This part closes the drive end of a servo motor, carries the front bearing and bolts the motor to its machine. Measured back from the mounting face, the 6205 bearing (52 x 15 mm) starts at 1 mm, and a 74 mm plate with three M4 screws at 31.5 mm radius clamps it. The 114 mm square housing, bored 103 H7, starts at 12 mm. It has M5 threads at (±32, ±51), ways for M5 tie bolts at (±51, ±32) and a 3 mm dowel at (43, 34.5). The machine has a 110 mm through bore and four M8 bolts on a 130 mm circle. Ahead of the face, a ring of 46 x 4 mm with twelve M2 screws at 20 mm radius surrounds a 34 mm nut, and its front stands at 7 mm. The bearing takes 640 N, torque peaks at 20.72 Nm, and the housing joint must keep out drips. We need 5,000 a year.

Bearing, pilot and housing spigot must share one axis, so a single piece carries all three. At 5,000 a year, die-cast A380 gives the hollow shape, and turning finishes the fits and faces.

A solid flange would be a thick lump that casts with pores. Three pockets from the front and three recesses from the back alternate round the bearing, and leave walls of about 3 to 4 mm. A boss of about 62 mm puts some 5 mm of metal round the bearing.

The bearing seat is 14.85 mm deep, so the outer ring stands 0.15 mm proud. The ring may be up to 0.12 mm narrower than its 15 mm, so the seat's depth must be held to ±0.02 mm for the plate always to clamp it. The 6 mm spigot has an O-ring groove. It alone centres the housing, so the dowel hole is 3.1 mm and only sets the angle. The M5 heads sit on seats 6 mm behind the mounting face, and stay below it.

CAD program (FreeCAD, mm):

```python
"""Front shield."""

import math
import FreeCAD as App
import Part
from FreeCAD import Vector

STOCK = 0.5  # on the machined faces of die castings
CORE_DRAFT, BLEND = 3, 0.6  # degrees on short cores and bosses; radius in cast corners
LEAD_IN, EDGE = 0.5, 0.3
SPIGOT_PLAY = 0.01
PITCH = {2: 0.4, 2.5: 0.45, 3: 0.5, 4: 0.7, 5: 0.8, 8: 1.25}  # ISO 261, coarse
CLEARANCE = {2: 2.4, 2.5: 2.9, 3: 3.4, 4: 4.5, 5: 5.5, 8: 8.4}  # ISO 273
DRILL_POINT = 140
GLAND_DEPTH = 1.15
GLAND_WIDTH = 2
FRAME = 114
HALF = FRAME / 2
BOLT_CIRCLE, BOLT_HOLE = 130, 10
PILOT_D, PILOT_H = 110, 2.7
FLANGE_T, FLANGE_DRAFT = 12, 1
FLANGE_CORNER = [(HALF, 18, 100), (54.8, 54.8, 12), (36, HALF, 20)]
BOSS_D, BOSS_H, BOSS_EDGE, BOSS_ROOT = 58, 7, 1, 1.8
POCKET_IN, POCKET_OUT, POCKET_SPAN, POCKET_CORNER = 31, 48, 35, 3
POCKET_FLOOR, POCKET_DISH, POCKET_WALL = 8, 20, 3  # the floor is a cone, deepest at the boss
POCKET_ANGLES = (30, 150, 270)
TOOLING_R, TOOLING_D = 51.5, 4.5
TOOLING_END = 8
SCREW_FAR, SCREW_NEAR = 51, 32  # a body screw and a tie bolt stand on either side of each mounting hole
SCREW_WELL, SCREW_SEAT_Y = 10, 6
FRONT_DOWEL = (43, 34.5)
DOWEL_HOLE = 3.1  # the spigot centres the shield, and the dowel, tight in the housing, only clocks it
SPIGOT_L, SPIGOT_IN = 6, 48.5
RECESS_Y = POCKET_FLOOR + POCKET_WALL
FRONT_WALL_Y, CORING_SPAN, KEEPER_BOSS_D = 1.5, 77, 9.2
SAVER_IN, SAVER_OUT, SAVER_DEPTH = 53, 55.8, 9  # cored slots that keep the flange's rim from being thick
FRONT_SAVERS = [(-81, -65), (-25, -9), (9, 25), (65, 81)]  # from angle to angle, on the right half
FRONT_BEARING, FRONT_BEARING_Y = (25, 52, 15, 33.6), 1  # 6205
KEEPER_Y = FRONT_BEARING_Y + FRONT_BEARING[2]
KEEPER_D = 74
KEEPER_BORE = 45
KEEPER_SCREW_R = 31.5
KEEPER_GRIP = 0.15  # the outer ring stands proud of its seat, so that the keeper always clamps it
KEEPER_FACE = KEEPER_Y - KEEPER_GRIP
KEEPER_ANGLES = tuple(a + 60 for a in POCKET_ANGLES)
RING_D = 46
RING_T = 4
RING_SCREWS = 12
RING_SCREW_R = 20
WEB_BORE = 35
FRONT_BORE = 103


def polar(radius, angle):
    return radius * math.cos(math.radians(angle)), radius * math.sin(math.radians(angle))


def with_left(corners):
    """The right half of an outline and its mirror image."""
    return corners + [(-x, y, *r) for x, y, *r in reversed(corners)]


def with_lower(corners):
    """The upper half of an outline and its mirror image."""
    return [(x, -y, *r) for x, y, *r in reversed(corners)] + corners


def four(x, y):
    return [(x, y), (-x, y), (-x, -y), (x, -y)]


def bends(corners, up):
    """For each corner, the start, middle and end of its arc, or the corner alone if it is sharp."""
    points = [Vector(corner[0], 0, 0) + up * corner[1] for corner in corners]
    for before, here, after, corner in zip(points[-1:] + points, points, points[1:] + points, corners):
        if len(corner) == 2:
            yield [here]
            continue
        a, b = (before - here).normalize(), (after - here).normalize()
        half, radius = math.acos(a.dot(b)) / 2, corner[2]
        reach = radius / math.tan(half)
        yield [here + a * reach, here + (a + b).normalize() * (radius / math.sin(half) - radius), here + b * reach]


def side(*points):
    """A line through two points or an arc through three."""
    curve = Part.Arc(*points) if len(points) == 3 else Part.LineSegment(*points)
    return curve.toShape()


def outline(corners, up=Vector(0, 1, 0)):
    """The edges of an outline of straight sides with rounded corners."""
    arcs = list(bends(corners, up))
    edges = []
    for arc, following in zip(arcs, arcs[1:] + arcs):
        if len(arc) == 3:
            edges.append(side(*arc))
        edges.append(side(arc[-1], following[0]))
    return edges


def turned(points):
    """A half section of points (radius, z), revolved about Z."""
    face = Part.Face(Part.Wire(outline(points, Vector(0, 0, 1))))
    return face.revolve(Vector(0, 0, 0), Vector(0, 0, 1), 360)


def sector(inner, outer, span, angle, corner):
    """The edges of a piece of a ring with rounded corners, centred on the angle."""
    half = span / 2
    # The centres of the corners, and where the corners meet the straight sides
    r_in, r_out = inner + corner, outer - corner
    a_in = half - math.degrees(math.asin(corner / r_in))
    a_out = half - math.degrees(math.asin(corner / r_out))
    side_in, side_out = math.sqrt(r_in**2 - corner**2), math.sqrt(r_out**2 - corner**2)

    def at(radius, turn):
        return Vector(*polar(radius, angle + turn))

    def rounded(start, centre, end):
        return side(start, centre + (start + end - centre * 2).normalize() * corner, end)

    return [
        side(at(side_in, -half), at(side_out, -half)),
        rounded(at(side_out, -half), at(r_out, -a_out), at(outer, -a_out)),
        side(at(outer, -a_out), at(outer, 0), at(outer, a_out)),
        rounded(at(outer, a_out), at(r_out, a_out), at(side_out, half)),
        side(at(side_out, half), at(side_in, half)),
        rounded(at(side_in, half), at(r_in, a_in), at(inner, a_in)),
        side(at(inner, a_in), at(inner, 0), at(inner, -a_in)),
        rounded(at(inner, -a_in), at(r_in, -a_in), at(side_in, -half)),
    ]


def slot(x, y, separation, width):
    """The edges of a slot along X, centred on (x, y)."""
    a, r = separation / 2, width / 2
    return [
        side(Vector(x - a, y - r, 0), Vector(x + a, y - r, 0)),
        side(Vector(x + a, y - r, 0), Vector(x + a + r, y, 0), Vector(x + a, y + r, 0)),
        side(Vector(x + a, y + r, 0), Vector(x - a, y + r, 0)),
        side(Vector(x - a, y + r, 0), Vector(x - a - r, y, 0), Vector(x - a, y - r, 0)),
    ]


def inset(profile, distance, z):
    """A smooth counterclockwise profile, moved inward by the distance and up to z."""
    edges = []
    for edge in profile:
        first, last = edge.ParameterRange
        points = []
        for u in (first, (first + last) / 2, last):
            along = edge.tangentAt(u)
            points.append(edge.valueAt(u) + Vector(-along.y * distance, along.x * distance, z))
        if not isinstance(edge.Curve, Part.Circle):
            del points[1]
        edges.append(side(*points))
    return Part.Wire(edges)


def drafted(profile, start, end, draft, blend=0):
    """A boss or core from z = start to end that narrows by the draft; its far edge may be blended."""
    prism = Part.makeLoft([inset(profile, 0, start), inset(profile, slope(end - start, draft), end)], True, True)
    if blend:
        far = [e for e in prism.Edges if all(abs(v.Z - end) < 1e-5 for v in e.Vertexes)]
        prism = prism.makeFillet(blend, far)
    return prism


def savers(spans, start, end):
    """The cores of the slots in a joint face, on both halves."""
    return [drafted(sector(SAVER_IN, SAVER_OUT, last - first, middle, 1.2), start, end, CORE_DRAFT)
            for first, last in spans for middle in ((first + last) / 2, 180 - (first + last) / 2)]


def cone(d, start, end, draft, *blend):
    """A round core pin or post, d across at z = start; its far edge may be blended."""
    return turned([(0, start), (d / 2, start), (d / 2 - slope(end - start, draft), end, *blend), (0, end)])


def slope(length, draft):
    return abs(length) * math.tan(math.radians(draft))


def point_length(d):
    return slope(d / 2, 90 - DRILL_POINT / 2)


def drill_depth(size, depth):
    """How deep a blind thread is drilled."""
    return depth + 3 * PITCH[size]


def drilled(d, depth):
    """A blind hole from z = 0 downward, with the drill's point."""
    return turned([(0, 0), (0, -depth - point_length(d)), (d / 2, -depth), (d / 2, 0)])


def tapped(size, depth):
    """A blind thread from z = 0 downward, with its drilled run-out."""
    thread = Part.makeCylinder(size / 2, depth, Vector(0, 0, -depth))
    return thread.fuse(drilled(size - PITCH[size], drill_depth(size, depth))).removeSplitter()


def copies(shape, points, z=0):
    """The shape at each of the points."""
    return [shape.translated(Vector(x, y, z)) for x, y in points]


def spigot(bore, root, way):
    """The contour of a housing spigot, from its tip to its root and on over the joint face."""
    r, tip = (bore - SPIGOT_PLAY) / 2, root + way * SPIGOT_L
    return [(SPIGOT_IN - 1, tip), (r - LEAD_IN, tip), (r, tip - way * LEAD_IN), (r, root), (CLEAR_R, root)]


def gland(bore, middle):
    """An O-ring groove that seals in this bore: the diameter of its floor, and where it starts and ends."""
    return bore - 2 * GLAND_DEPTH, middle - GLAND_WIDTH / 2, middle + GLAND_WIDTH / 2


def groove(floor, start, end):
    inner, outer = floor / 2, floor / 2 + 2 * GLAND_WIDTH
    return turned([(inner, start), (outer, start), (outer, end), (inner, end)])


FLANGE_OUTLINE = with_left(with_lower(FLANGE_CORNER))
CLEAR_R = 76  # beyond the corners of the body
MOUNTING_HOLES = four(*polar(BOLT_CIRCLE / 2, 45))
TOOLING_HOLES = four(*polar(TOOLING_R, 45))
TIE_BOLTS, BODY_SCREWS = four(SCREW_FAR, SCREW_NEAR), four(SCREW_NEAR, SCREW_FAR)
KEEPER_SCREWS = [polar(KEEPER_SCREW_R, a) for a in KEEPER_ANGLES]
RING_HOLES = [polar(RING_SCREW_R, 360 * (k + 0.5) / RING_SCREWS) for k in range(RING_SCREWS)]
KEEPER_THREAD = 9.5
DOWEL_DEPTH = 6.5
RING_SEAT = [(RING_D / 2 + EDGE, -BOSS_H), (RING_D / 2, EDGE - BOSS_H), (RING_D / 2, RING_T - BOSS_H), (WEB_BORE / 2, RING_T - BOSS_H)]
MOUNTING_FACE = [(BOSS_D / 2, -BOSS_H, BOSS_EDGE), (BOSS_D / 2, -PILOT_H, BOSS_ROOT),
                 (PILOT_D / 2 - LEAD_IN, -PILOT_H), (PILOT_D / 2, LEAD_IN - PILOT_H), (PILOT_D / 2, 0), (CLEAR_R, 0)]
FRONT_SPIGOT, FRONT_GLAND = spigot(FRONT_BORE, FLANGE_T, 1), gland(FRONT_BORE, FLANGE_T + SPIGOT_L / 2)
FRONT_SEAT = [(KEEPER_D / 2 + 2, KEEPER_FACE), (FRONT_BEARING[1] / 2 + LEAD_IN, KEEPER_FACE), (FRONT_BEARING[1] / 2, KEEPER_FACE - LEAD_IN),
              (FRONT_BEARING[1] / 2, FRONT_BEARING_Y), (KEEPER_BORE / 2, FRONT_BEARING_Y),
              (KEEPER_BORE / 2, FRONT_BEARING_Y - 0.5), (WEB_BORE / 2, FRONT_BEARING_Y - 0.5)]


def pocket_core(inner, start, floor, angle):
    """The core on one side of a pocket's floor, from z = start to the cone that passes through floor at the boss."""
    way, width = math.copysign(1, FRONT_WALL_Y - start), POCKET_OUT - POCKET_IN
    dish = [(POCKET_IN + step, floor - math.copysign(slope(step, POCKET_DISH), step)) for step in (-1, width + 1)]
    core = drafted(sector(inner, POCKET_OUT, POCKET_SPAN, angle, POCKET_CORNER), start, start + way * FLANGE_T, CORE_DRAFT)
    core = core.common(turned(dish + [(r, start - way) for r, _ in dish[::-1]]))
    bottom = max((f for f in core.Faces if isinstance(f.Surface, Part.Cone)), key=lambda f: f.Area)
    return core.makeFillet(BLEND, bottom.Edges)


def cast_front_shield():
    """The die casting, with stock on its turned faces. The die parts at the flange's back."""
    back, face, tip = FLANGE_T + STOCK, -PILOT_H - STOCK, FLANGE_T + SPIGOT_L + STOCK
    casting = drafted(outline(FLANGE_OUTLINE), back, -STOCK, FLANGE_DRAFT)
    casting = casting.multiFuse([
        cone(PILOT_D + 3 * STOCK, -STOCK, face, CORE_DRAFT),
        cone(BOSS_D + 5 * STOCK, face, -BOSS_H - STOCK, 3 * CORE_DRAFT),
        cone(FRONT_BORE + 3 * STOCK, back, tip, CORE_DRAFT),
    ]).removeSplitter()
    # Cored from the back, round the bearing's boss and between the pockets
    casting = casting.cut(cone(2 * SPIGOT_IN + 1.3, tip, RECESS_Y, CORE_DRAFT, BLEND))
    for angle in KEEPER_ANGLES:
        casting = casting.cut(drafted(sector(POCKET_IN + 0.5, POCKET_OUT, CORING_SPAN, angle, 2), RECESS_Y, FRONT_WALL_Y, CORE_DRAFT, 1))
    casting = casting.fuse(cone(2 * POCKET_IN, RECESS_Y, KEEPER_Y + STOCK, CORE_DRAFT)).removeSplitter()
    casting = casting.multiFuse(copies(cone(KEEPER_BOSS_D, 0, KEEPER_Y + STOCK, 2), KEEPER_SCREWS)).removeSplitter()
    casting = casting.cut(cone(FRONT_BEARING[1] - STOCK, KEEPER_Y + STOCK, FRONT_BEARING_Y + STOCK, 2, BLEND))
    casting = casting.cut(savers(FRONT_SAVERS, back, back - SAVER_DEPTH))
    # Cored from the front: ring seat, pockets, tooling and mounting holes, and the wells of the screws; the hollows behind the pockets' floors are cored from the back
    casting = casting.cut(cone(RING_D - STOCK, -BOSS_H - STOCK, RING_T - BOSS_H - STOCK, CORE_DRAFT, BLEND))
    casting = casting.cut(cone(WEB_BORE - STOCK, face - 1, FRONT_BEARING_Y + STOCK, CORE_DRAFT))
    for angle in POCKET_ANGLES:
        casting = casting.cut(pocket_core(POCKET_IN, face, POCKET_FLOOR, angle))
        casting = casting.cut(pocket_core(KEEPER_D / 2, RECESS_Y, RECESS_Y, angle))
    casting = casting.cut(copies(cone(TOOLING_D, face, TOOLING_END, CORE_DRAFT), TOOLING_HOLES))
    casting = casting.cut(copies(cone(BOLT_HOLE - STOCK, -STOCK, back, 2), MOUNTING_HOLES))
    casting = casting.cut(copies(cone(SCREW_WELL, face, SCREW_SEAT_Y, 2), BODY_SCREWS))
    for x, y in TIE_BOLTS:
        notch = slot(x + math.copysign(SCREW_WELL / 2, x), y, SCREW_WELL, SCREW_WELL)
        casting = casting.cut(drafted(notch, face, SCREW_SEAT_Y, 2))
    return casting.removeSplitter()


shield = cast_front_shield()
shield = shield.common(turned(RING_SEAT[::-1] + MOUNTING_FACE + FRONT_SPIGOT[::-1] + FRONT_SEAT))
shield = shield.cut(groove(*FRONT_GLAND))
for holes, d in ((MOUNTING_HOLES, BOLT_HOLE), (TIE_BOLTS + BODY_SCREWS, CLEARANCE[5]), (RING_HOLES, 2)):
    shield = shield.cut(copies(Part.makeCylinder(d / 2, FRAME), holes, -HALF))
shield = shield.cut(copies(tapped(4, KEEPER_THREAD), KEEPER_SCREWS, KEEPER_FACE))
shield = shield.cut(copies(drilled(DOWEL_HOLE, DOWEL_DEPTH), [FRONT_DOWEL], FLANGE_T))

result = shield.removeSplitter()
Part.show(result)
```
